One person rolls our wooden lounger across the garden on two wheels. This is the wheel's body, without its tyre: 3,000 a year.

The rubber tyre is 28 mm wide, with a bore of 119 mm as moulded, and should be stretched on by about 4%. Inside it has a central rib 10 mm wide and 3 mm high. The axle is an M12 coach bolt put in from outside. Its head is 30 mm across, and under it a square neck of 12.2 mm with 2 mm corners runs 8 mm deep. Wheel and bolt must turn together in the leg. Between head and leg washer the bolt leaves room for a body 30 mm thick.

A sitter at that end puts 560 N on the wheel. It gets wet, and the outer face is in plain view.

A solid teak disc matches the lounger and needs no coating. Its 124 mm rim stretches the tyre by 5 mm, and at 30 mm thick it stands 1 mm past the tyre on each side. A groove 10 mm wide and 3 mm deep takes the rib, so the tyre can't creep off sideways.

The bore is 12 mm, without running play, since the disc doesn't turn on the bolt. On the outer face a square seat, 8.5 mm deep, takes the neck and keys the two together; the extra 0.5 mm lets the bolt's head seat on the wood. The load presses on the bore with 560 / (12 × 30) = 1.6 MPa.

Bore, rim and groove are routed from a board in one set-up, so they run true to each other.

The model, in FreeCAD:

```python
"""Wheel disc."""

import FreeCAD as App
import Part
from FreeCAD import Vector

FIT = 0.2  # the bolt's square neck is this much wider than its shank
WHEEL_D, WHEEL_T = 124, 30
RIB_W, RIB_H = 10, 3  # the tyre's rib lies in a groove of the disc
AXLE_D = 12
NECK_R = 2
NECK_SEAT = 8.5

groove = Part.makeCylinder(
    WHEEL_D / 2 + RIB_H, RIB_W, Vector(0, 0, -RIB_W / 2)
).cut(Part.makeCylinder(WHEEL_D / 2 - RIB_H, RIB_W, Vector(0, 0, -RIB_W / 2)))

neck_w = AXLE_D + FIT
neck = Part.makeBox(
    neck_w,
    neck_w,
    NECK_SEAT,
    Vector(-neck_w / 2, -neck_w / 2, WHEEL_T / 2 - NECK_SEAT),
)
upright = [
    e for e in neck.Edges
    if abs(e.Vertexes[0].Z - e.Vertexes[1].Z) > NECK_SEAT / 2
]
neck = neck.makeFillet(NECK_R, upright)

axle = Part.makeCylinder(AXLE_D / 2, WHEEL_T, Vector(0, 0, -WHEEL_T / 2))

disc = Part.makeCylinder(WHEEL_D / 2, WHEEL_T, Vector(0, 0, -WHEEL_T / 2))
disc = disc.cut(groove).cut(axle).cut(neck).removeSplitter()

result = disc
Part.show(result)
```
